Design the moving half of a camera hinge on an indoor robot, 300 a year. Positions are from the tilt axis with the camera level. The camera's foot, 50 mm wide, rests 3 mm above the axis, from 3.5 mm in front to 24.5 mm behind, and has two M3 holes 14 mm behind, 15 mm to either side. Fixed ears stand 51 mm apart, each with a 0.5 mm washer inside and an M3 screw along the axis. The deck is 4 mm below the axis. Between the ears it is open from 7 mm in front to 7 mm behind; further back a fixed plate covers it, 2 mm below the axis. The camera, 290 g with its centre about 30 mm from the axis, must stay where it is put by hand and stop at level and at 70° down.

Holding the camera takes at most 0.29 × 9.81 × 0.03 = 0.085 N m, which the washers give as friction when the end screws are tightened. So the leaf needs good threads at its ends: a 6 mm round knuckle, 50 mm wide, tapped M3 and 9 deep from both sides. It is milled from 6061-T6 and finished black, with the threads masked.

Flush with the knuckle's top is a 2 mm plate whose upper face meets the camera's foot. Both stops are part of it. At the rear a pad 3 mm wide reaches down to the fixed plate and holds the camera level. In front the plate runs 4.6 mm past the axis, and at 70° that edge meets the deck: 4.6 × sin 70° − 1 × cos 70° = 4 mm.

The pad also keeps 3 mm open beneath the plate. The camera's screws go in from below through 3.4 mm holes, and their 1.65 mm heads fit in that gap.

The model, in FreeCAD:

```python
"""Hinge leaf."""

import math
import FreeCAD as App
import Part
from FreeCAD import Vector

FRAME_TOP = 195
CLEAR = {3: 3.4, 4: 4.5, 5: 5.5, 6: 6.6}  # clearance holes
SHEET = 2
DECK_TOP = FRAME_TOP + SHEET
CAMERA_H = 30
CAMERA_Z = 226
CAMERA_FOOT = (50, 28, 7)
HINGE_H = 4
EAR_R = 4
KNUCKLE_R = 3
LEAF_T = 2
LEAF_L = 28
HINGE_Z = DECK_TOP + HINGE_H
TILT = 70
LEAF_TOP = CAMERA_Z - CAMERA_H / 2 - CAMERA_FOOT[2] - HINGE_Z
PAD_W = 3  # under the leaf's rear edge: it rests on the base with the camera level
LEAF_LIP = (HINGE_H + (LEAF_TOP - LEAF_T) * math.cos(math.radians(TILT))) / math.sin(math.radians(TILT))  # its front edge meets the deck at full tilt
CAMERA_SCREWS, KNUCKLE_TAP = [(-15, 14), (15, 14)], 9
COARSE = {3: 0.5, 4: 0.7, 5: 0.8, 6: 1}  # pitches


def tapped(d, depth):
    """A blind tapped hole that runs along +z, with its deeper core hole and the drill's point."""
    core, drilled = (d - COARSE[d]) / 2, depth + 3 * COARSE[d]
    thread = Part.makeCylinder(d / 2, depth)
    drill = Part.makeCylinder(core, drilled - depth, Vector(0, 0, depth))
    point = Part.makeCone(core, 0, core * math.tan(math.radians(31)), Vector(0, 0, drilled))
    return thread.multiFuse([drill, point])


x = -CAMERA_FOOT[0] / 2
rear = LEAF_L - EAR_R
under = LEAF_TOP - LEAF_T
knuckle = Part.Arc(Vector(x, -KNUCKLE_R, 0), Vector(x, 0, -KNUCKLE_R), Vector(x, KNUCKLE_R, 0)).toShape()
outline = Part.makePolygon([Vector(x, y, z) for y, z in [
    (KNUCKLE_R, 0),
    (KNUCKLE_R, under),
    (rear - PAD_W, under),
    (rear - PAD_W, LEAF_T - HINGE_H),
    (rear, LEAF_T - HINGE_H),
    (rear, LEAF_TOP),
    (-LEAF_LIP, LEAF_TOP),
    (-LEAF_LIP, under),
    (-KNUCKLE_R, under),
    (-KNUCKLE_R, 0),
]])
profile = Part.Face(Part.Wire([knuckle] + outline.Edges))
leaf = profile.extrude(Vector(CAMERA_FOOT[0], 0, 0))

for side in (-1, 1):
    hole = tapped(3, KNUCKLE_TAP)
    hole.Placement = App.Placement(Vector(side * CAMERA_FOOT[0] / 2, 0, 0), App.Rotation(Vector(0, 1, 0), -side * 90))
    leaf = leaf.cut(hole)
for x, y in CAMERA_SCREWS:
    leaf = leaf.cut(Part.makeCylinder(CLEAR[3] / 2, LEAF_T + 2, Vector(x, y, under - 1)))

result = leaf
Part.show(result)
```
